Two of these drive the belts of a small conveyor, one near each end of a common shaft; that makes 120 a year.

Measure from the shaft's shoulder, outwards. The shaft is 19 mm thick up to there and 15.012 mm beyond. A 5 × 5 × 20 mm key, sunk 3 mm, is centred at 16 mm. A ball bearing's face stands at 49 mm: its inner ring turns with the shaft and is 20.4 mm in outside diameter, while its outer ring stands still. The frame begins at 43.3 mm, with a bore of 32 mm round the shaft.

The belt is 25 mm wide, centred at 16 mm, and its underside runs 25 mm from the axis. A guide rib 6 mm wide and 4 mm high runs along the middle of that underside.

At worst one pulley takes 6 N m and a belt pull of 310 N. The pulley must also keep itself in place along the shaft.

The belt line fixes the diameter at 50 mm. The tread is 32 mm wide, which leaves 3.5 mm beside the belt on each side, and a groove 10 mm wide and 5 mm deep clears the rib.

A hub carries on from the tread to 48.5 mm, so the pulley sits between shoulder and bearing with 0.5 mm of play and needs no set screw. The hub is 28 mm thick and enters the frame's 32 mm bore without touching. Its last 2 mm narrow to 18.5 mm, so that it can rub only on the inner ring.

It is turned from 6061 aluminium. Tread, groove and 15.03 mm bore are cut in one holding, so the tread runs true to the shaft. The keyway is broached right through; it is deeper than the thin nose and opens it on one side. At 6 N m the key presses with 800 N on 2 × 15 mm between its round ends, or 27 MPa, which the aluminium takes easily.

The model, in CadQuery:

```python
"""Drive pulley."""

import cadquery as cq

SIDE_X = 185
ROLLER_D = 50
ROLLER_W = 32
BELT_X = 145
GROOVE_DEEP = 5
ROLLER_GROOVE = 10
SHAFT_D = 15
BEARING_W = 9
ROLLER_IN = BELT_X - ROLLER_W / 2
KEY_W = 5


def turned(profile):
    """Revolves a half section (radius, z) about z."""
    return cq.Workplane("XZ").polyline(profile).close().revolve(360, (0, 0, 0), (0, 1, 0))


BEARING_X = SIDE_X + 2 - BEARING_W  # inner face of the flanged bearing
ROLLER_LAND, ROLLER_ROOT = (ROLLER_W - ROLLER_GROOVE) / 2, ROLLER_D - 2 * GROOVE_DEEP
ROLLER_TREAD = [
    (ROLLER_D / 2, 0),
    (ROLLER_D / 2, ROLLER_LAND),
    (ROLLER_ROOT / 2, ROLLER_LAND),
    (ROLLER_ROOT / 2, ROLLER_W - ROLLER_LAND),
    (ROLLER_D / 2, ROLLER_W - ROLLER_LAND),
    (ROLLER_D / 2, ROLLER_W),
]
HUB_D, HUB_L, HUB_BORE = 18.5, BEARING_X - ROLLER_IN - 0.5, SHAFT_D + 0.03  # the nose faces the bearing's inner ring alone, and the keyway runs open through it
HUB_NECK, HUB_KEYWAY = 28, SHAFT_D / 2 + 2.3


def make_drive_pulley():
    pulley = turned([
        (HUB_BORE / 2, 0.5),
        (HUB_BORE / 2 + 0.5, 0),
        *ROLLER_TREAD,
        (HUB_NECK / 2, ROLLER_W),
        (HUB_NECK / 2, HUB_L - 2),
        (HUB_D / 2, HUB_L - 2),
        (HUB_D / 2, HUB_L),
        (HUB_BORE / 2, HUB_L),
    ])
    keyway = cq.Workplane("XY").box(HUB_KEYWAY, KEY_W, HUB_L, centered=(False, True, False))
    return pulley.cut(keyway)


result = make_drive_pulley()
```
